- A spare building peg that stands on the outer face of a toy rover's wheel.
- Datum: the wheel plate's outer face; the hole runs square to it.
- Wheel plate: ABS, 3.9 mm thick, round hole 4.9, with a recess 6.2 across and 0.8 deep at each face. Nothing may stand out at the back.
- On the outside a child can slip on another 3.9 mm element with the same hole, and lift it off easily.
- The peg has to stay in the wheel when that element comes off.
- It circles 8 mm from the wheel's axis at 85 rpm, so the load is only knocks and a child's fingers.
- Dry rooms; 100,000 a year.
- Peg and wheel plate come from the building system's moulds, which hold 0.01.

The two ends do different jobs in equal holes: one must stay, the other must let go. The outer end is round, 4.8 across, and slides freely in a 4.9 hole. The inner end is oval, 4.94 over its long axis, so it pinches the wheel plate by about 0.04.

A 3.1 bore right through leaves a wall of 0.85, which lets the oval give as it is pushed in. Acetal suits this springing. The holding force is to be tested. So small a pinch needs moulds that hold 0.01: a plain mould's 0.1 is more than the whole pinch, and could leave the peg loose.

A collar 6.0 across and 1.4 thick sits half in each element's recess. It takes up 0.7 of the 0.8 depth, so the two plates can meet face to face. Each end reaches 3.8 from the collar's middle and stays inside a 3.9 plate. Small lead-ins start both ends.

The pin is moulded lying in the parting, with two core pins for the bore.

The part in build123d (millimetres):

```python
"""Stub pin. The end that sits in the wheel plate, toward -Z, is oval, and gives as it is pushed in"""

from build123d import *

PITCH = 8
HOLE_D = 4.9
SPRUNG = 0.04
PIN_D = 4.8
PIN_BORE = 3.1
COLLAR_D = 6
COLLAR_T = 1.4
SHORT = 0.2  # elements end this much short of the grid


def both_sides(half):
    return [*half, *[(x, -y) for x, y in reversed(half)]]


def outline(points):
    """A face through the points, taken counter-clockwise."""
    area = sum(x0 * y1 - x1 * y0 for (x0, y0), (x1, y1) in zip(points, [*points[1:], points[0]]))
    return Face(Wire.make_polygon(points if area > 0 else points[::-1]))


def turned(profile):
    """A body of revolution about Z from (radius, z) points."""
    with BuildPart() as part:
        revolve(Plane.XZ * outline(profile), Axis.Z)
    return part.part


r, end = PIN_D / 2, PITCH / 2 - SHORT
with BuildPart() as part:
    add(turned(both_sides([(0, end), (r - 0.2, end), (r, end - 0.3), (r, COLLAR_T / 2), (COLLAR_D / 2, COLLAR_T / 2)])))
    with BuildSketch():
        Ellipse((HOLE_D + SPRUNG) / 2, r - 0.05)
    extrude(amount=0.6 - end)
    Cylinder(PIN_BORE / 2, PITCH, mode=Mode.SUBTRACT)

result = part.part
```
